We need a cross-bar for each end of an 18 kg off-road robot, 50 a year. At the front it takes knocks between the tyres; at the rear it is also the tow point, with a steady pull of 90 N straight back from a strap at its middle.

It mounts on the ends of two upright brackets. Datum: midway between them, on their end faces. Each bracket is 6 mm wide and 20 mm high, centred 20 mm to the side, with two M3 threads 7 mm deep at 5 mm above and below the datum. The space between and behind the brackets is open at that height. Below it, a skid plate 38 mm wide ends 11.7 mm under the datum and just beyond the brackets' end faces; stay above it.

The steered front tyres come in to about 100 mm from the centre line, so stay inside that. Expect mud, stones and wet grass. A bent bar should be replaceable without disturbing the brackets.

A flat bar 156 mm wide, 21 mm high and 6 mm thick covers the brackets and stays 22 mm inside the tyres' reach on each side. Its lower edge is 11 mm below the datum, 0.7 mm above the skid plate. It is milled from 6061-T6 flat bar in two set-ups.

A slot of 30 × 9 mm in the middle takes the tow strap, which goes round the top edge, as the skid plate leaves no room below. Under tow it is also the weakest place: the 5.5 mm of height above the slot takes the whole pull, so 90 N midway between brackets 40 mm apart gives at most 90 × 40/4 / (5.5 × 6²/6) = 27 MPa, where 6061-T6 yields at about 240 MPa. The thickness is there for knocks, which nobody has put a figure on.

Four 3.4 mm holes take M3 screws from the outer face, and the bar comes off with them alone. The strap pulls 7.25 mm above the datum, so under tow the upper two take up to 90 × 12.25/10 / 2 = 55 N each, which is little for an M3 screw. Two tapering pockets, 2.5 mm deep, take weight out of the outer face. They start 27 mm from the middle, clear of the screw heads, and leave 3.5 mm of metal. They are the weak place in a knock: 45 mm in from an end the section modulus is down to 67 mm³, so about 240 × 67/45 = 360 N on that end bends the bar for good.

The model, in build123d:

```python
"""Bumper. The brief's datum is at (-78, 0, 166); x runs from the outer face toward the brackets, y across the robot and z up."""

import math
from collections import namedtuple
from build123d import *

X = Vector(1, 0, 0)
SIDES = (-1, 1)
PITCH = {2: 0.4, 3: 0.5, 4: 0.7, 5: 0.8, 6: 1, 14: 1}
CLEAR = {3: 3.4, 4: 4.5, 5: 5.5, 6: 6.6}
SINK = {3: 6.8, 4: 9.1}
BUMPER_X, BUMPER_T, BUMPER_HALF, BUMPER_Z, BUMPER_H = -78, 6, 78, 166, 20
BRACKET_Y = 20
BRACKET_SCREW = 5
Bore = namedtuple("Bore", "at along d depth kind thread sink", defaults=("drill", 0, 0))


def clear(at, along, m, depth, sunk=False):
    """A clearance hole for a screw, right through."""
    return Bore(Vector(at), along, CLEAR[m], depth, "drill", 0, SINK[m] if sunk else 0)


def drill(holes):
    """Cuts holes in the piece that is being built."""
    for h in holes:
        r = h.d / 2
        rim = [(h.sink / 2, 0), (r, h.sink / 2 - r)] if h.sink else [(r, 0)]
        if 0 < h.thread < h.depth:
            core = r - (PITCH[h.d] / 2 if h.kind == "tap" else 0.05)
            end = [(r, h.thread), (core, h.thread), (core, h.depth), (0, h.depth + 0.6 * core)]
        else:
            end = [(r, h.depth), (0, h.depth)]
        mouth = Plane(h.at, z_dir=h.along)
        revolve(outline([(0, -1), (rim[0][0], -1), *rim, *end], Plane(h.at, x_dir=mouth.x_dir, z_dir=-mouth.y_dir)), Axis(h.at, h.along), mode=Mode.SUBTRACT)


def outline(points, plane=Plane.XY):
    """A closed sketch through points (u, v), or (u, v, r) where the corner is rounded."""
    with BuildSketch(plane) as sketch:
        with BuildLine():
            Polyline(*[p[:2] for p in points], close=True)
        make_face()
        for p in points:
            if len(p) > 2:
                fillet(sketch.vertices().sort_by_distance((p[0], p[1], 0))[0], p[2])
    return sketch.sketch


def both_ways(half):
    """An outline's points and their mirror images across u = 0."""
    return [*half, *[(-p[0], *p[1:]) for p in reversed(half) if p[0]]]


def wrapped(circles, plane=Plane.XY):
    """The sketch that a band makes round circles (u, v, r), given anticlockwise."""
    with BuildSketch(plane) as sketch:
        touch = []
        for (u, v, r), (s, t, q) in zip(circles, [*circles[1:], circles[0]]):
            a = math.atan2(t - v, s - u) - math.acos((r - q) / math.dist((u, v), (s, t)))
            touch += [(u + r * math.cos(a), v + r * math.sin(a)), (s + q * math.cos(a), t + q * math.sin(a))]
        Polygon(*touch, align=None)
        for u, v, r in circles:
            with Locations((u, v)):
                Circle(r)
    return sketch.sketch


BUMPER_HOLES = [clear((BUMPER_X - BUMPER_T, s * BRACKET_Y, BUMPER_Z + e * BRACKET_SCREW), X, 3, BUMPER_T) for s in SIDES for e in SIDES]

face = Plane.YZ.offset(BUMPER_X - BUMPER_T)
top, bottom = BUMPER_Z + BUMPER_H / 2, BUMPER_Z - BUMPER_H / 2
with BuildPart() as bumper:
    extrude(outline(both_ways([(30, bottom - 1, 40), (BUMPER_HALF - 3, bottom + 2, 2), (BUMPER_HALF, top, 1.5)]), face), BUMPER_T, dir=X)
    with BuildSketch(face):
        with Locations((0, BUMPER_Z)):
            SlotOverall(30, 9)
    extrude(amount=BUMPER_T, mode=Mode.SUBTRACT)
    for s in SIDES:
        extrude(wrapped([(s * 33, BUMPER_Z, 6), (s * 66, BUMPER_Z + 1.5, 3.5)], face), 2.5, dir=X, mode=Mode.SUBTRACT)
    drill(BUMPER_HOLES)

result = bumper.part
```
